- Moving blade of bypass pruning shears, for green stems of up to 20 mm; users replace it when worn.
- Datum: pivot axis, cutting plane z = 0; x toward the hand, y toward the palm (mm). It swings 40° toward +y to open.
- Seat on the lever at z = -2.8.
- Located by an 11.03 bush on the pivot and two 3 mm pins at (3.2, 8.9) and (-3.2, -8.9), which stand 2.3 above the seat.
- Held by an M4 screw at (-24.5, 4.7), with a 90° countersunk head 7.5 across (8.4 to the sharp corner).
- Its face runs against a fixed hollow edge at z = 0, through (-20.2, -2.7), (-50, -3.2), (-71.4, 8.8). Shut, the whole cutting edge must lie behind that curve, on the -y side.
- Torque from a strong hand: 60 N·m. Sap, rain.
- 50,000 a year, plus spares.

A thin edge in green wood needs hard steel, so the blade is O1 tool steel at 55 HRC. It is blanked, drilled, hardened, ground on both faces and chrome plated; the edge is honed last, after plating.

At 2.8 mm it fills the space between seat and cutting plane. The face toward the fixed edge stays flat, and a 20 degree bevel, 7.7 mm wide, is ground on the back only, so the two edges meet without a gap.

The cutting edge is convex, with a radius of 60 mm, from (-13, -10) to a point at (-70.5, 6.3). Shut, the point lies more than 1 mm behind the fixed edge.

The bore is 11.06 mm, for a close fit on the bush. The pin holes are 3.1 mm, so a spare drops on without fitting. The countersink lets the screw's head lie 0.1 mm under the running face.

CAD program (FreeCAD, mm):

```python
"""Blade."""

from math import cos, radians, sin, tan
import FreeCAD as App
import Part
from FreeCAD import Vector

STEEL = 2.8  # as ground
BLADE_TIP, BLADE_BELLY, BLADE_ROOT = (-70.5, 6.3), (-42, -10), (-13, -10)  # shut, the edge lies behind the fixed one
BLADE_HOOK = (-10.6, -8.3)
BLADE_BEVEL = 20  # honed to an edge after plating
BLADE_SCREW = (-24.5, 4.7)
SUNK_D = 8.4
SUNK_BELOW = 0.1
PIN_HOLE = 3.1
BLADE_BORE = 11.06  # a close fit on the 11.03 bush, which turns with the blade
M4_CLEAR = 4.3


def hole(diameter, x, y):
    return Part.makeCylinder(diameter / 2, 2 * STEEL, Vector(x, y, -1.5 * STEEL))


tip, belly, root, hook = (Vector(x, y, 0) for x, y in (BLADE_TIP, BLADE_BELLY, BLADE_ROOT, BLADE_HOOK))
edge = Part.Arc(tip, belly, root).toShape()
outline = Part.Wire([
    edge,
    Part.LineSegment(root, hook).toShape(),
    Part.Arc(hook, Vector(0, -13.5, 0), Vector(13.5, 0, 0)).toShape(),
    Part.Arc(Vector(13.5, 0, 0), Vector(9.3, 10.3, 0), Vector(-1, 14.3, 0)).toShape(),
    Part.Arc(Vector(-1, 14.3, 0), Vector(-35, 9.1, 0), tip).toShape(),
])
blade = Part.Face(outline).extrude(Vector(0, 0, -STEEL))
for point, radius in ((tip, 0.4), (hook, 2)):
    middle = point + Vector(0, 0, -STEEL / 2)
    corner = min(blade.Edges, key=lambda e: e.CenterOfMass.distanceToPoint(middle))
    blade = blade.makeFillet(radius, [corner])

center = edge.Curve.Center
outward, run = (root - center).normalize(), STEEL / tan(radians(BLADE_BEVEL))
section = [
    root + outward * x + Vector(0, 0, z)
    for x, z in ((run, STEEL), (-2 * run, -2 * STEEL), (run, -2 * STEEL), (run, STEEL))
]
bevel = Part.Face(Part.makePolygon(section)).revolve(center, Vector(0, 0, -1), 90)  # bevel, on the back

result = blade.cut(bevel)
result = result.cut(hole(BLADE_BORE, 0, 0))
for angle in (70, 250):
    result = result.cut(hole(PIN_HOLE, 9.5 * cos(radians(angle)), 9.5 * sin(radians(angle))))
sunk_r = SUNK_D / 2 + SUNK_BELOW
result = result.cut(hole(M4_CLEAR, *BLADE_SCREW))
result = result.cut(Part.makeCone(sunk_r, 0, sunk_r, Vector(*BLADE_SCREW, 0), Vector(0, 0, -1)))

Part.show(result)
```
